- Stops a lathe chuck's jaw screw from moving along its axis, in both directions, while letting it turn. Heights count from the screw's axis, upward to the jaw.
- Screw: neck 10 mm in diameter and 8 mm long, with 0.5 mm root radii. Shoulders are full to 15.4 mm diameter and partly threaded beyond, out to the screw's full 18.92 mm, where their edges are chamfered 0.5 mm.
- Seat in the iron body: 22 H7, square to the screw and centred on its neck, open at −26 and closed at +3.5. Nothing may stand out of the open end.
- Beside the seat: an M6 × 10 flanged screw, 16.5 mm from the seat's axis across the screw. Its head needs a pocket 14 mm wide and 3.5 mm deep from the open end.
- Jaw teeth pass at +5.5.
- Thrust: 11 kN.
- Must come out with hand tools after years in coolant and grease.
- 20,000 a year.

A round body suits the bored seat, so the fork is turned from C45 bar and milled at both ends. It measures 21.98 mm, a push fit that lets the tongue square itself in the neck.

The tongue is 7.9 mm thick, for 0.1 mm end play, with an 11 mm slot that clears the neck and its radii. The thrust acts about 7 mm above the tongue's root: 11,000 × 7 / 213 mm³ = 360 MPa. That is about the yield of plain C45, so the tongue is induction-hardened, which also saves its faces from wear. The root has a 1 mm radius.

Below the tongue, 16 mm of full cylinder carries the load into the seat. The prongs stop on the seat's closed end, 2 mm short of the jaw teeth, and their tips are chamfered to find the neck.

A notch in the rear edge takes the flanged head, which holds the fork in. An M6 thread in the rear face takes the same screw to pull it out.

CAD program (CadQuery, mm):

```python
"""Retainer fork."""

from math import radians, tan
import cadquery as cq

BODY_H = 56
EDGE = 0.5  # broken edges
CORNER_R = 0.5  # root radii of the screw's neck
RECESS_DEPTH = 4.5
DRILL_POINT = 140
SCREW_Z = -25.5
NECK_D = 10
NECK_L = 8
FORK_HOLE, FORK_PLAY = 22, 0.02  # push fit, so that the tongue squares itself in the neck
FORK_D, FORK_T, FORK_GAP = FORK_HOLE - FORK_PLAY, NECK_L - 0.1, NECK_D + 2 * CORNER_R
FORK_END = RECESS_DEPTH - BODY_H - SCREW_Z  # flush with the seat's open end
FORK_SHOULDER, FORK_ROOT_R = -10, 1
FORK_TIP = 3.5  # the prongs stop on the floor of the seat
PULL_TAP_DEPTH, PULL_DRILL_DEPTH = 8, 11  # takes the locking screw, to pull the fork out
LOCK_D = 6
LOCK_AT, POCKET_D, POCKET_DEPTH = 16.5, 14, 3.5  # from the fork's axis, across the slot
LOCK_DRILL = 5


def cone_h(d, angle=DRILL_POINT):
    return d / 2 / tan(radians(angle / 2))


def tapped(d, depth, drill, drill_depth):
    """A blind thread down from z = 0."""
    return (
        cq.Workplane("XZ")
        .polyline([
            (0, 0),
            (d / 2 + EDGE, 0),
            (d / 2, -EDGE),
            (d / 2, -depth),
            (drill / 2, -depth),
            (drill / 2, -drill_depth),
            (0, -drill_depth - cone_h(drill)),
        ])
        .close()
        .revolve(360, (0, 0), (0, 1))
    )


r, t = FORK_D / 2, FORK_T / 2
pull_hole = tapped(LOCK_D, PULL_TAP_DEPTH, LOCK_DRILL, PULL_DRILL_DEPTH)

# thrust faces, with a lead-in at the tips
cheek = (
    cq.Workplane("XZ")
    .moveTo(t + FORK_ROOT_R, FORK_SHOULDER)
    .lineTo(FORK_D, FORK_SHOULDER)
    .lineTo(FORK_D, FORK_TIP)
    .lineTo(t - EDGE, FORK_TIP)
    .lineTo(t, FORK_TIP - EDGE)
    .lineTo(t, FORK_SHOULDER + FORK_ROOT_R)
    .tangentArcPoint((t + FORK_ROOT_R, FORK_SHOULDER), relative=False)
    .close()
    .extrude(FORK_D, both=True)
)

# seat round the screw's neck
seat = (
    cq.Workplane("YZ")
    .moveTo(-FORK_GAP / 2, FORK_GAP)
    .lineTo(-FORK_GAP / 2, 0)
    .threePointArc((0, -FORK_GAP / 2), (FORK_GAP / 2, 0))
    .lineTo(FORK_GAP / 2, FORK_GAP)
    .close()
    .extrude(FORK_T, both=True)
)

# notch for the locking screw's head
notch = (
    cq.Workplane("XY", origin=(0, LOCK_AT, FORK_END))
    .circle(POCKET_D / 2)
    .extrude(POCKET_DEPTH)
)

fork = (
    cq.Workplane("XY", origin=(0, 0, FORK_END))
    .circle(r)
    .extrude(FORK_TIP - FORK_END)
    .edges("%CIRCLE")
    .chamfer(EDGE)
    .cut(cheek)
    .cut(cheek.mirror("YZ"))
    .cut(seat)
    .cut(notch)
    .cut(pull_hole.rotate((0, 0, 0), (1, 0, 0), 180).translate((0, 0, FORK_END)))
)

result = fork
```
